Four screws hold the mechanism of our breaker from behind, and they are live. The breaker's moulded back lies flat on an earthed steel panel, so we need something between the two.

From the centre of the back, the screws sit 8 mm to each side, 22.5 mm up and 23.5 mm down. Each lies in a well 7.6 mm across, its head 8.2 mm below the surface. The insulation is rated 800 V and 8 kV impulse, which here means 8 mm through air and 12.5 mm along surfaces. The back is plain to 38 mm above the centre, where hollows begin. A recess 0.35 mm deep can be moulded to your outline; nothing may stand proud of the back.

The part goes on after the screws have been tightened, and then stays for life, indoors at up to 40 °C. Inside the breaker, the middle pole's heater reaches 160 °C at 1.3 times the rated current. Its foot is 12 mm wide and lies 29 to 51 mm below the centre, behind 4 mm of moulding. Volume is 200,000 a year, one per breaker.

The screw heads lie 8.2 mm deep, which already gives the 8 mm through air. Along the wall of the well it is also only 8.2 mm, and 12.5 mm is needed. The part therefore has to lengthen the path along the surface.

A self-adhesive polyester film does that in one move. One piece of 38 x 72 mm covers all four wells, so there is one thing to place instead of four. It overlaps the wells by 7.2 mm at the sides and by more at the ends. The path becomes 7.8 mm up the well plus 7.2 mm under the film, 15 mm in all.

The film is 0.25 mm thick and lies 0.1 mm below the surface in a 0.35 mm recess, so the breaker still sits flat. Corners of 3 mm radius are less likely to lift than sharp ones. It is cut on a steel-rule die.

The film's lowest 7 mm lie behind the heater's foot. From 160 °C there to a panel at 60 °C, the 3.65 mm of moulding left take about 60% of the drop, and the film and the air behind it the rest, so the adhesive can reach about 100 °C. Order the film with an acrylic adhesive, both rated for 130 °C; a common rubber adhesive would soften and let the end lift.

The part in build123d (millimetres):

```python
"""Back insulator. Self-adhesive film"""

from build123d import *

FILM = (38, 72)
FILM_T = 0.25


def mirrored(half):
    """The corners of a symmetric outline from those of its right half."""
    return half + [(-x, y, r) for x, y, r in reversed(half)]


BACK_FILM = mirrored([(FILM[0] / 2, -FILM[1] / 2, 3), (FILM[0] / 2, FILM[1] / 2, 3)])
CUT = Mode.SUBTRACT


def plate(corners, t, holes=(), plane=Plane.YZ, mode=Mode.ADD):
    """An outline with rounded corners and (centre, diameter) holes, t thick about the plane."""
    with BuildSketch(plane.offset(-t / 2)) as sketch:
        Polygon(*[corner[:2] for corner in corners], align=None)
        for x, y, r in corners:
            if r:
                fillet(sketch.vertices().sort_by_distance((x, y, 0))[0], r)
        for centre, d in holes:
            with Locations(centre):
                Circle(d / 2, mode=CUT)
    extrude(sketch.sketch, t, dir=plane.z_dir, mode=mode)


corners = BACK_FILM
t = FILM_T
holes = ()
plane = Plane.XY

with BuildPart() as piece:
    plate(corners, t, holes, plane)

result = piece.part
```
